Three of these stand in a motor brake, each round an M6 screw whose axis is 63.5 mm from the shaft's. They hold a fixed plate at its distance from the magnet body, and a moving armature slides along them by 0.25 mm. Each starts in a seat 3 mm below the body's face. Above that face come, in order, the 0.25 mm gap, the armature of 5.8 mm and a lined disc of 6 mm, then the plate. The disc turns with a radius of 58 mm and must not touch. Together they take 45 N m of braking torque, half from the armature and half from the plate. Production needs 12,000 a year.

Length is the size that matters, because it sets the brake's air gap: 3 + 0.25 + 5.8 + 6 = 15.05 mm. The part is turned and drilled from bar, parted off, and faced to suit the lined disc. Free-cutting steel suits so simple a bush.

The outside is 10 mm. That leaves 0.5 mm to the disc and a 1.7 mm wall round the 6.6 mm screw hole.

Each spacer takes 45 / 0.0635 / 3 = 236 N, half at the armature's middle, 3 mm above the seat's edge, and half at the plate, 12 mm above it. Bending at the edge is then about 1,800 N mm / 80 mm³ = 23 MPa, which soft steel carries easily. The outer edges have 0.3 mm chamfers, so that the spacer enters its seat and the armature passes over it.

The model, in build123d:

```python
"""Brake spacer."""

from build123d import *

LEAD_IN = 0.5
CLEAR = {3: 3.4, 4: 4.5, 5: 5.5, 6: 6.6, 8: 9}  # holes for screws, ISO 273
FLANGE_T = 19
HOUSING_L = 170
HOUSING_Z = -FLANGE_T - HOUSING_L
SHIELD_T = 17
SHIELD_WEB = 7
SHIELD_Z = HOUSING_Z - SHIELD_T
YOKE_T = 23
AIR_GAP = 0.25
ARMATURE_T = 5.8
DISC_T = 3
LINING_T = 1.5
SPACER_D = 10
SPACER_SEAT = 3
YOKE_Z = SHIELD_Z + SHIELD_WEB
ARMATURE_Z = YOKE_Z + YOKE_T + AIR_GAP
DISC_Z = ARMATURE_Z + ARMATURE_T + LINING_T
PLATE_Z = DISC_Z + DISC_T + LINING_T
SPACER_L = PLATE_Z - (YOKE_Z + YOKE_T - SPACER_SEAT)  # faced to suit the lined disc: this sets the air gap


def half_section(*corners):
    """A section to revolve, from (diameter, z) corners."""
    with BuildSketch(Plane.XZ) as section:
        Polygon(*[(d / 2, z) for d, z in corners], align=None)
    return section.sketch


def ring_corners(bore, outside, length, edge=LEAD_IN):
    """A ring from z = 0 up, with all four edges chamfered."""
    a, b = bore + 2 * edge, outside - 2 * edge
    return [(a, 0), (b, 0), (outside, edge), (outside, length - edge), (b, length), (a, length), (bore, length - edge), (bore, edge)]


def bush_corners(outside, length):
    """A bush for an M6 screw, chamfered outside."""
    return [(CLEAR[6], 0), *ring_corners(CLEAR[6], outside, length, 0.3)[1:5], (CLEAR[6], length)]


corners = bush_corners(SPACER_D, SPACER_L)

with BuildPart() as ring:
    revolve(half_section(*corners), Axis.Z)

result = ring.part
```
